Background: a road wheel on a small tracked robot is held to one side of a swinging arm. The part wanted is the axle that clamps the whole stack.

From the wheel's outer face inward, the stack is:
- two 625 bearings with a shim between, 11 mm in all; 5 mm bore, inner rings 8.5 mm outside, shields just beyond
- a 9.5 mm spacer sleeve
- a 3 mm arm with a 5.3 mm hole
- an M5 locknut, 6.2 mm high with its collar

The wheel carries up to 21 N at its middle. The track's guide horns pass the outer face and leave a circle of 12.9 mm free round the axis. A socket turns the nut from the inner side, so the axle must be held from the outer side. It works in dust and damp air. Yearly need: 12,000.

At 12,000 a year a headed bolt with a rolled thread suits this piece, so it is formed from C10C wire in two blows and zinc plated.

The stack is 23.5 mm long. A 31 mm shank leaves 7.5 mm for the 6.2 mm nut. The last 9 mm is threaded, so the thread starts inside the arm and the nut can clamp fully. The plain part is 4.96 mm across, to slide through the bearings.

The weakest section is the thread's start, 16.5 mm from the wheel's middle: 21 N x 16.5 mm on a 4.0 mm core gives 55 MPa, far below what the steel bears, even without the clamped sleeve's help.

The head is 9.5 mm across, well inside the 12.9 mm that the horns leave. Under it a step 7.6 mm across and 0.3 mm high presses on the inner ring only and keeps the head off the shield. The head is 1.8 mm high, and a 3 mm hexagon socket as deep as the head holds it against the nut.

CAD program (build123d, mm):

```python
"""Road axle."""

from build123d import *

ROAD_AXLE = (9.5, 31)
AXLE_THREAD = 9


def turned(profile):
    """Revolves (radius, z) corners about z."""
    revolve(Face(Wire.make_polygon([(r, 0, z) for r, z in profile])), Axis.Z)


AXLE_D, AXLE_SEAT, AXLE_HEAD, AXLE_SOCKET = 4.96, (7.6, 0.3), 1.8, (3, 1.8)


def axle(head_d, length):
    """Flat-headed axle bolt; the step under its head bears on the inner ring only."""
    r, (seat, step) = AXLE_D / 2, AXLE_SEAT
    with BuildPart() as bolt:
        turned([(0, -length), (2, -length), (2.5, 0.5 - length), (2.5, AXLE_THREAD - length), (r, AXLE_THREAD - length), (r, 0), (seat / 2, 0), (seat / 2, step),
                (head_d / 2, step), (head_d / 2, AXLE_HEAD - 0.3), (head_d / 2 - 0.3, AXLE_HEAD), (0, AXLE_HEAD)])
        with BuildSketch(Plane.XY.offset(AXLE_HEAD)):
            RegularPolygon(AXLE_SOCKET[0] / 2, 6, major_radius=False)
        extrude(amount=-AXLE_SOCKET[1], mode=Mode.SUBTRACT)
    return bolt.part


result = axle(*ROAD_AXLE)
```
